Design the short shaft that carries and drives a steered front wheel. All distances run outward from the steering axis, where the drive joint's centre lies.

The joint's hub has a 5 mm bore from 6.5 to 14 mm and a 2 mm pin at 10 mm. Two ball bearings with 5 mm bores sit at 14 to 19 mm and 20.2 to 25.2 mm. A wheel hub with a 5 mm bore follows from 25.5 to 31.5 mm, with a 2 mm pin at 28.5 mm. The wheel's web, with a 4.4 mm hole, reaches to 35.5 mm, and an M4 lock nut 5 mm high clamps it against the hub.

A wedged wheel twists the shaft with 4.1 N m. Mud and water reach the outer end. Ten a year.

Everything inboard of the wheel has a 5 mm bore, so it is one plain journal, ground centreless to 4.98 mm, with a stud at the end. It needs no shoulder for the bearings, and every part slides on from the end.

The weakest places are the 2 mm pin holes. There 4.1 N m gives a shear stress of about 270 N/mm², which soft stainless bar would not bear. I use stainless steel 420, hardened and tempered, which also resists the mud.

The shaft is 35.5 mm long. The journal ends at 31.3 mm, just inside the hub's outer face, so the nut clamps wheel to hub and the wheel's web never bottoms on the step. The M4 thread starts at 33.5 mm, within the wheel's web, and ends at 42 mm, which leaves 1.5 mm beyond the nut. Both ends are chamfered for assembly.

The part in CadQuery (millimetres):

```python
"""Stub axle. z points outboard; z = 0 is the tyre's middle, 22.5 mm outboard of the steering axis."""

import cadquery as cq

FRONT_TRACK = 185
HUB_FACE = 9
HEX_L = 6
NUT_END = 19.5
JOURNAL_D = 4.98
PIN_D = 2
YOKE_L = 14
YOKE_HUB = 7.5
YOKE_PIN = 4
KINGPIN_Y = 70

HEX_PIN = HUB_FACE - HEX_L / 2
STUB_START = KINGPIN_Y + YOKE_L - YOKE_HUB - FRONT_TRACK / 2
WHEEL_THREAD = (4, HUB_FACE - 0.2, NUT_END)
PINS = (STUB_START + YOKE_HUB - YOKE_PIN, HEX_PIN)  # cross holes along x

thread_d, thread_start, thread_end = WHEEL_THREAD

journal = (
    cq.Workplane("XY", origin=(0, 0, STUB_START))
    .circle(JOURNAL_D / 2)
    .extrude(thread_start - STUB_START)
    .faces("<Z").edges().chamfer(0.3)
)
thread = (
    cq.Workplane("XY", origin=(0, 0, thread_start))
    .circle(thread_d / 2)
    .extrude(thread_end - thread_start)
    .faces(">Z").edges().chamfer(0.5)
)
pin_holes = (
    cq.Workplane("YZ")
    .pushPoints([(0, z) for z in PINS])
    .circle(PIN_D / 2)
    .extrude(20, both=True)
)

result = journal.union(thread).cut(pin_holes)
```
